When our brush head docks, a holding magnet on the carriage grabs it, and this bracket is what it grabs. It also holds the head's supply cable.

Datum: the magnet's face when docked, the head's floor, and the head's mid-line. "In" means away from the magnet; left and right are as seen when facing it.

- Magnet: 40 mm across, 250 N, 5 mm to the left of the mid-line. Its centre is 18 mm up, 28 when the head is lifted.
- Inductive sensor: 12 mm across, range 8 mm, 48 mm left and level with the magnet, its face 5 mm back from the magnet's.
- Floor: 3 mm aluminium, free from 5 to 69 mm in, and from 24 mm right to 66 mm left.
- Cable: it comes down from above into an M16 gland, 118 mm in, 30 mm left and 52 mm up, and pulls with 32 N.

Outdoors; 150 a year.

Magnet and inductive sensor both want iron, so this is one piece of 3 mm S235, laser cut, bent twice and then zinc plated, about 0.01 mm thick. Powder coat would be wrong for the magnet: its 250 N count on bare iron, and powder would hold it off by nearly 0.1 mm, which costs a good part of them. The zinc holds it off by about a tenth of that, and covers the cut edges too. In town air it loses 0.001 to 0.002 mm a year, so it lasts five to ten years.

The upright apron is the target. It is 80 mm wide, from 18 mm right to 62 left, and so spans magnet and sensor together from side to side. In height it is flat only from 6 to 46 mm above the floor, between its bends. With the head lifted the magnet reaches from 8 to 48 mm, and loses next to nothing. With the head down it reaches from 2 mm below the floor to 38 above, and a seventh of its face meets no flat, so it then holds with less than 250 N. With the head lifted, 250 N pull 28 mm above the floor. That is 7 N m, or 58 MPa across the 80 x 3 section.

Below, a foot runs 37 mm inward over the floor, with two M6 holes 52 mm apart. Above, the sheet folds inward at 52 mm and narrows to an arm 36 mm wide that ends round the 16.4 mm gland hole. The cable's 32 N bend the arm over its free 100 mm with about 60 MPa. At the apron's foot they add 32 N x 118 mm, or 3.8 N m, to the magnet's 7. That makes 10.8 N m, or 90 MPa, where S235 yields at 235. One bracket thus takes both pulls to the floor and keeps the cable's own pull off its plug.

The part in CadQuery (millimetres):

```python
"""Latch bracket. Its apron is the dock magnet's armature and the dock sensor's target, and its arm takes the cable's gland.

The origin is the brush's axis, at the head's mid-line. The docked magnet's face is at x = 391 and the floor at z = 62; "in" is -x, left is +y.
Finish: zinc plating, about 0.01 thick, after bending. Powder coat would hold the magnet off.
"""

import cadquery as cq

CLEAR = {3: 3.4, 4: 4.5, 5: 5.5, 6: 6.6, 8: 9}
TOWER_FRONT = -45
GUIDE_H = 28
SLIDE_T = 8
SLIDE_X = TOWER_FRONT - GUIDE_H - SLIDE_T
BUFFER_L = 25
BUFFER_SQUEEZE = 2
MAGNET_L = 20
MOUNT_L = 15
HEAD_X = -572
REAR_W = 62
REAR_U = 403
GLAND_AT = (273, 30)
GLAND_D = 16
LATCH_T, LATCH_YS, LATCH_TOP, LATCH_SCREWS = 3, (-18, 62), 114, [(366, y) for y in (-4, 48)]
DOCK = SLIDE_X - BUFFER_L + BUFFER_SQUEEZE - HEAD_X - REAR_U
LATCH_U = SLIDE_X - MOUNT_L - MAGNET_L - HEAD_X - DOCK

(u, y), wide = GLAND_AT, GLAND_D + 2
foot_u = LATCH_SCREWS[0][0] - 12
bend = 2 * LATCH_T

# The folded sheet: inner radius t, outer radius 2 t
sheet = (
    cq.Workplane("XZ", origin=(0, LATCH_YS[0], 0))
    .moveTo(foot_u, REAR_W)
    .lineTo(LATCH_U - bend, REAR_W)
    .tangentArcPoint((LATCH_U, REAR_W + bend), relative=False)
    .lineTo(LATCH_U, LATCH_TOP - bend)
    .tangentArcPoint((LATCH_U - bend, LATCH_TOP), relative=False)
    .lineTo(LATCH_U - 18, LATCH_TOP)
    .lineTo(LATCH_U - 18, LATCH_TOP - LATCH_T)
    .lineTo(LATCH_U - bend, LATCH_TOP - LATCH_T)
    .tangentArcPoint((LATCH_U - LATCH_T, LATCH_TOP - bend), relative=False)
    .lineTo(LATCH_U - LATCH_T, REAR_W + bend)
    .tangentArcPoint((LATCH_U - bend, REAR_W + LATCH_T), relative=False)
    .lineTo(foot_u, REAR_W + LATCH_T)
    .close()
    .extrude(LATCH_YS[0] - LATCH_YS[1])
)

# The arm, run into the top flange
arm = (
    cq.Workplane("XY", origin=(u - wide, y - wide, LATCH_TOP - LATCH_T))
    .box(LATCH_U - 10 - (u - wide), 2 * wide, LATCH_T, centered=False)
    .edges("|Z and <X").fillet(4)
)

screw_holes = (
    cq.Workplane("XY", origin=(0, 0, REAR_W))
    .pushPoints(LATCH_SCREWS)
    .circle(CLEAR[6] / 2)
    .extrude(LATCH_T)
)
gland_hole = (
    cq.Workplane("XY", origin=(0, 0, LATCH_TOP - LATCH_T))
    .center(*GLAND_AT)
    .circle((GLAND_D + 0.4) / 2)
    .extrude(LATCH_T)
)

result = sheet.union(arm).cut(screw_holes).cut(gland_hole)
```
